Rain must not get between a mower's keypad housing and the flat tray behind it. The housing's edge is a 2.3 mm wall. Its outline, seen from the front and measured from the keypad's origin, has corners at (±108.5, -45) with a 7 mm radius and (±102.5, 36) with 5 mm; the lower side bows out to y -52 in the middle.

When the screws are tight, 2 mm remain between wall and tray. Six screw bosses, 6.5 mm across, stand inside at (±94, 25), (±97, -35) and (±33, -43) and must reach the tray freely. The seal has to stay in place while the housing is lowered onto it. IP24, outdoors, 8,000 a year.

The gap is fixed at 2 mm by the bosses, so the seal must be soft enough to close it without bowing the tray. A 3 mm foam, squeezed by a third, does that; solid rubber would push much harder on the same screws. It must be a soft closed-cell foam, such as EPDM: at this squeeze open cells would soak up the rain and let it through.

I cut it as one closed frame, so there is no joint to leak. It follows the housing's outline and is 3.5 mm wide: the 2.3 mm wall lands on it fully, with 1.2 mm to spare on the inside. The tightest place is beside the lower bosses, where about 1.5 mm stays free.

The foam is self-adhesive and goes on the tray first, so it can't slip while the housing comes down. A steel-rule die cuts it from sheet, which needs no mould.

The part in build123d (millimetres):

```python
"""Panel gasket."""

import math
from build123d import *

PANEL_EDGE = [(0, -55, 700), (108.5, -45, 7), (102.5, 36, 5), (0, 36, 0)]
PANEL_GASKET_T = 3


def slope(degrees):
    return math.tan(math.radians(degrees))


def both(half):
    """The corners of a symmetric outline, anticlockwise, from those of its right half."""
    return [*half, *((-x, *rest) for x, *rest in reversed(half) if x)]


def outline(corners, grow=0.0, z=0.0):
    """A closed wire through anticlockwise corners (x, y, radius), moved outward by grow."""
    bends = []
    for k, (x, y, r) in enumerate(corners):
        here = Vector(x, y, z)
        a = (here - Vector(*corners[k - 1][:2], z)).normalized()
        b = (Vector(*corners[(k + 1) % len(corners)][:2], z) - here).normalized()
        turn = math.atan2(a.cross(b).Z, a.dot(b))
        out = Vector(a.Y + b.Y, -a.X - b.X).normalized()
        tip = here + out * (grow / math.cos(turn / 2))
        if abs(turn) > 1e-6 and r:
            radius = max(r + grow * math.copysign(1, turn), 0.3)
            back = radius * math.tan(abs(turn) / 2)
            bends.append((tip - a * back, tip - out * math.copysign(radius / math.cos(turn / 2) - radius, turn), tip + b * back))
        elif abs(turn) > 1e-6:
            bends.append((tip,))
    edges = []
    for bend, after in zip(bends, bends[1:] + bends[:1]):
        edges += [Edge.make_three_point_arc(*bend)] if len(bend) == 3 else []
        edges.append(Edge.make_line(bend[-1], after[0]))
    return Wire(edges)


def prism(corners, z0, z1, grow=0.0, draft=0.0):
    """An outline drawn at z0 and raised or sunk to z1; it narrows on the way by the draft."""
    if not draft:
        return Solid.extrude(Face(outline(corners, grow, z0)), (0, 0, z1 - z0))
    return Solid.make_loft([outline(corners, grow, z0), outline(corners, grow - abs(z1 - z0) * slope(draft), z1)], ruled=True)


with BuildPart() as gasket:
    add(prism(both(PANEL_EDGE), 0, PANEL_GASKET_T))
    add(prism(both(PANEL_EDGE), 0, PANEL_GASKET_T, -3.5), mode=Mode.SUBTRACT)

result = gasket.part
```
